The first pinion of a small servo's gear train sits on the motor shaft. Distances are measured back from the shaft's end.

- Shaft: 1 mm, h5, with a 0.15 mm chamfer; the motor's nose begins 2.1 mm back
- Drives a 60-tooth wheel, module 0.2, 20°, profile shift -0.4, at 7.0 mm centres, lying 0.4 to 1.4 mm back; ratio 6:1
- The wheel is already in place, and the pinion enters it endwise, shaft end first
- Turns inside a 3.0 mm hole, whose ceiling is 0.2 mm beyond the shaft's end
- 3 mN m at stall, both ways, up to 17,000 rpm
- It must not slip on the shaft
- Greased, closed gear chamber
- 30,000 a year

Ratio and centres fix 10 teeth of module 0.2. A count this low would be undercut, so the profile is shifted by +0.4, the opposite of the wheel's shift. Tips are then 2.56 mm across and clear the hole.

Brass pinion wire comes with its teeth already drawn. The lathe only chamfers, drills, reams and parts it, so no teeth this small have to be cut one by one.

The root is 1.64 mm across and leaves no room for a key or grub screw round a 1 mm shaft. It is a press fit: the bore is 0.985 mm, 0.015 mm under the shaft. I estimate a grip of 15 mN m, five times stall, to be tested.

At 1.6 mm long it spans the wheel's 1 mm face. The teeth are chamfered at the leading end to find the wheel's gaps, and the bore at the other end to find the shaft.

The part in CadQuery (millimetres):

```python
"""Motor pinion. It stands on its motor end: z = 0 lies 1.6 mm back from the shaft's end, and its top is flush with that end.

Its teeth are chamfered at the end that enters the wheel, and its bore at the other."""

import math
import cadquery as cq

LEAD_IN, FINE_LEAD_IN = 0.3, 0.15  # the second where the wall is too thin for the first
PINION_PRESS = 0.015


class Teeth:
    def __init__(self, module, count, shift, backlash=0, angle=20):
        self.module, self.count, self.shift = module, count, shift
        self.backlash, self.angle = backlash, angle


SHIFT, DEDENDUM, ROOT_R = 0.4, 1.3, 0.4  # in modules
MOTOR_PINION = Teeth(0.2, 10, SHIFT)
MOTOR_PINION_L = 1.6
MOTOR_SHAFT_D = 1
MOTOR_PINION_BORE = MOTOR_SHAFT_D - PINION_PRESS


def polar(radius, angle):
    return radius * math.cos(angle), radius * math.sin(angle)


def tip_d(teeth):
    return teeth.module * (teeth.count + 2 + 2 * teeth.shift)


def root_d(teeth):
    return teeth.module * (teeth.count - 2 * DEDENDUM + 2 * teeth.shift)


def half_tooth(teeth, radius):
    """Half the angle that an involute tooth covers at this radius."""
    pressure, pitch_r = math.radians(teeth.angle), teeth.module * teeth.count / 2
    thickness = teeth.module * (math.pi / 2 + 2 * teeth.shift * math.tan(pressure)) - teeth.backlash
    roll = math.acos(min(1, pitch_r * math.cos(pressure) / radius))
    return thickness / (2 * pitch_r) + math.tan(pressure) - pressure - math.tan(roll) + roll


def gear_outline(teeth):
    """An involute gear with round roots, and a tooth on +X."""
    root, tip, step = root_d(teeth) / 2, tip_d(teeth) / 2, 2 * math.pi / teeth.count
    foot = max(root + ROOT_R * teeth.module, teeth.module * teeth.count / 2 * math.cos(math.radians(teeth.angle)))
    flank = [(r, half_tooth(teeth, r)) for r in (foot, (foot + tip) / 2, tip)]
    outline = cq.Workplane("XY").moveTo(*polar(foot, -flank[0][1]))
    for middle in (k * step for k in range(teeth.count)):
        rising = [polar(r, middle - half) for r, half in flank]
        falling = [polar(r, middle + half) for r, half in flank]
        outline = (
            outline.threePointArc(rising[1], rising[2])
            .threePointArc(polar(tip, middle), falling[2])
            .threePointArc(falling[1], falling[0])
            .threePointArc(polar(root, middle + step / 2), polar(foot, middle + step - flank[0][1]))
        )
    return outline.close()


def half_section(points):
    """A turned outline, given as (diameter, z)."""
    return cq.Workplane("XZ").polyline([(d / 2, z) for d, z in points]).close()


def tip_relief(diameter, z, way, size=LEAD_IN):
    """What a chamfer takes off the end at z of a shaft or pinion that runs from there along way."""
    ring = half_section([(diameter - 2 * size, z), (diameter + size, z + way * 1.5 * size), (diameter + size, z)])
    return ring.revolve(360, (0, 0, 0), (0, 1, 0))


gear = (
    gear_outline(MOTOR_PINION)
    .extrude(MOTOR_PINION_L)
    .cut(tip_relief(tip_d(MOTOR_PINION), MOTOR_PINION_L, -1))
    .faces("<Z")
    .workplane(origin=(0, 0, 0))
    .cskHole(MOTOR_PINION_BORE, MOTOR_PINION_BORE + 2 * FINE_LEAD_IN, 90)
)

result = gear
```
